Each long edge of a battery cabinet's base must carry two uprights between levelling feet 956 mm apart; the edge itself is a 3 mm deck with a 3 mm flange, 38 deep overall, and this part closes it into a beam. Measured inward from the cabinet's side, back from the base's front face and down from the deck's top, the uprights' 3 mm webs stand at 35 to 38 in, 240 wide, centred 186 and 671 back, with 2.23 kN each; four cross-members butt against the beam 38 in, centred 116, 386, 741 and 900 back. The base's end flanges leave 1,010 between them, with 3 mm radii under the deck, and the feet, 20 in and 30 and 986 back, have 30 mm pads just under the beam and 17 mm hexagon necks that rise 7 into it. Indoors; 2,000 a year, for both sides.

An angle is enough, because deck and flange already form the other two walls. Its web stands 35 to 38 mm in, straight under the uprights' webs, so their load goes down into it without bending the deck. Its foot reaches the flange and completes a 38 × 38 × 3 box with 4.5 cm³ of section modulus. The uprights bend the beam with 1.86 kN × 315 mm = 586 N·m, which makes 129 MPa; S235 yields at 235.

The part is a laser-cut strip with one bend, welded in and powder coated with the frame. At 1,004 long it stops 3 mm short of each end flange, where that flange's inside radius begins. The lowest 9 mm are cut away over 45 mm at both ends, since the foot would otherwise meet the bottom leg; the 30 mm pad then has 6 mm to the end of the notch. Both ends are alike, so one part serves left and right.

The part in OpenSCAD (millimetres):

```openscad
// Base sill. Closes the pan's right edge into a box beam, its web under the uprights; the bottom flange gives way to the feet.
// x = 0 is the cabinet's middle, its right side x = 300; y = 0 is the middle of the base's depth, its front face y = -508; z = 0 is the deck's top.

$fn = 96;

WIDTH = 600;
HALF = WIDTH / 2;
FRAME_FRONT = 34;
FRAME_REAR = 1050;
FRAME_DEPTH = FRAME_REAR - FRAME_FRONT;
FLOOR_GAP = 41;
DECK = 79;
BASE_T = 3;
BAY_HALF = 262;  // between the uprights, which are welded on spacers, and between the sills under them
SILL_NOTCH = 45;
eps = 0.01;

bottom = FLOOR_GAP - DECK;
half = FRAME_DEPTH / 2 - 2 * BASE_T;

// A rectangular pad or pocket by its limits.
module pad(x0, x1, y0, y1, z0, z1) {
    translate([min(x0, x1), min(y0, y1), min(z0, z1)])
        cube([abs(x1 - x0), abs(y1 - y0), abs(z1 - z0)]);
}

function arc(centre, r, from, to, n = $fn / 4) =
    [for (i = [0 : n]) let (a = from + (to - from) * i / n) centre + r * [cos(a), sin(a)]];

// Angle section of sheet t thick, its outer corner at [x, y]; the inside radius is t.
module folded(x, y, x_end, y_end, t) {
    centre = [x + 2 * t, y + 2 * t];
    polygon(concat(
        [[x, y_end]],
        arc(centre, 2 * t, 180, 270),
        [[x_end, y], [x_end, y + t]],
        arc(centre, t, 270, 180),
        [[x + t, y_end]]
    ));
}

difference() {
    rotate([90, 0, 0])
        linear_extrude(height = 2 * half, center = true)
            folded(BAY_HALF, bottom, HALF - BASE_T, -BASE_T, BASE_T);
    for (s = [-1, 1])
        pad(BAY_HALF - eps, HALF, s * (half + eps), s * (half - SILL_NOTCH), bottom - eps, bottom + 3 * BASE_T);
}
```
